Job: join a microscope's removable viewing tube to the top of its pillar, and hold a lens between them. Datum: the light axis at the pillar's top face.

- Pillar top: 65.5 mm wide, front radius 34 mm, ending 27 mm behind the axis. It has three M3 threads on a 17 mm radius, one straight behind. Overhang at most 2 mm.
- The tube's flat underside, 68 mm across, sits 24 mm up. Below it hangs a round spigot 8 mm long: 38 mm neck for 3.5 mm, then a 45 degree flank out to 43.95 mm.
- A screw head on the underside, 5.6 mm wide and 2.4 mm high, lies 18 mm right and 20 mm behind. Use it to fix the tube's direction.
- Lens: 23.2 mm across, 4 mm thick, lower face 3 mm up, clear opening at least 18 mm.
- Tube, head and camera: about 3 kg, centre up to 60 mm off the axis.
- 2,000 a year.

Nearly every interface is round about the light axis, so I turn this from 6061 bar, 69 mm across and 24 mm high. Flats at 33 mm on both sides and 28 mm behind then follow the pillar, with at most 1 mm of overhang.

The top has a 44 mm socket, 9 mm deep, for the spigot. Three M4 cone-point screws enter 4 mm below the top and bear on the 45 degree flank, so tightening them pulls the tube down on the flat rim. A pocket 6.5 mm wide and 3 mm deep takes the screw head and sets the direction.

The lens goes in from below against a ledge round a 20 mm opening, held by an M24 x 0.75 ring.

Three M3 screws in the socket's floor hold the mount down. At worst the load's centre lies 60 mm behind the axis, 33 mm beyond the pillar's rear edge, and tips the mount about that edge with 30 N x 33 mm = 1.0 N m. One screw alone, 35 mm from the edge, would feel about 28 N. The right flat also has a shallow blind slot.

CAD program (OpenSCAD, mm):

```openscad
// Tube mount. The origin is on the light axis at the mount's top face,
// 24 above the pillar's top face; the front is toward -Y.

$fn = 192;

STAGE_Z = 190;
RING_PITCH = 0.75;
RING_T = 3;
LENS_RING = 24;
LENS_T = 4;
TUBE_Z = 214;
DOVETAIL_D = 44;
FLOOR_SCREWS = [[-88, -22], [-88, 22], [-44, -22], [-44, 22], [18, 20]];
MOUNT_R = 17;
SPIGOT_NECK = 38;
FLIP = [180, 0, 0];
TO_RIGHT = [0, 90, 0];
TO_FRONT = [90, 0, 0];
TUBE_CLAMPS = [-22, 90, 202];  // the screws' angles

foot = STAGE_Z - TUBE_Z;
eps = 0.01;


module up(z) {
    translate([0, 0, z]) children();
}

module spin(angle) {
    rotate([0, 0, angle]) children();
}

module around(r, count, start = 0) {
    for (k = [0 : count - 1])
        spin(start + 360 * k / count) translate([r, 0, 0]) children();
}

module block(x0, x1, y0, y1, z0, z1) {
    translate([x0, y0, z0]) cube([x1 - x0, y1 - y0, z1 - z0]);
}

// Revolves a closed outline of [diameter, height] about Z.
module turned(profile) {
    rotate_extrude() polygon([for (p = profile) [p[0] / 2, p[1]]]);
}

// A stepped hole of [diameter, depth], down from the origin.
module hole(steps) {
    for (s = steps)
        up(-s[1]) cylinder(d = s[0], h = s[1] + eps);
}

module lens_seat(ring, through) {
    hole([[ring, RING_T + 1], [ring - RING_PITCH, RING_T + LENS_T], [ring - 4, through]]);
}

module oblong(x0, x1, y0, y1, r) {
    offset(r = r)
        translate([x0 + r, y0 + r]) square([x1 - x0 - 2 * r, y1 - y0 - 2 * r]);
}

module tube_mount_blank() {
    difference() {
        turned([
            [0, foot], [65, foot], [65, foot + 1], [69, foot + 1],
            [69, foot + 4], [68, foot + 4], [68, foot + 4.6], [69, foot + 4.6],
            [69, -0.5], [68, 0], [DOVETAIL_D, 0], [DOVETAIL_D, -9], [0, -9]
        ]);
        up(foot) rotate(FLIP) lens_seat(LENS_RING, -foot);
    }
}


difference() {
    intersection() {
        tube_mount_blank();
        block(-33, 33, -40, 28, -30, 1);
    }

    up(-9) around(MOUNT_R, 3, 90) hole([[6, 5], [3.4, 20]]);

    // keys the tube by a screw head
    translate(FLOOR_SCREWS[len(FLOOR_SCREWS) - 1]) hole([[6.5, 3]]);

    for (angle = TUBE_CLAMPS)
        spin(angle) up(-4) rotate(TO_RIGHT) up(SPIGOT_NECK / 2 + 0.5 + 16) hole([[4, 16]]);

    spin(10) translate([0, -35, foot + 2.5]) rotate(TO_FRONT) hole([[1.2, 2.5]]);

    // blind filter slot
    translate([33 - 2, 0, 0]) rotate([90, 0, 90])
        linear_extrude(2 + eps) oblong(-8, 8, -18, -9, 1.6);
}
```
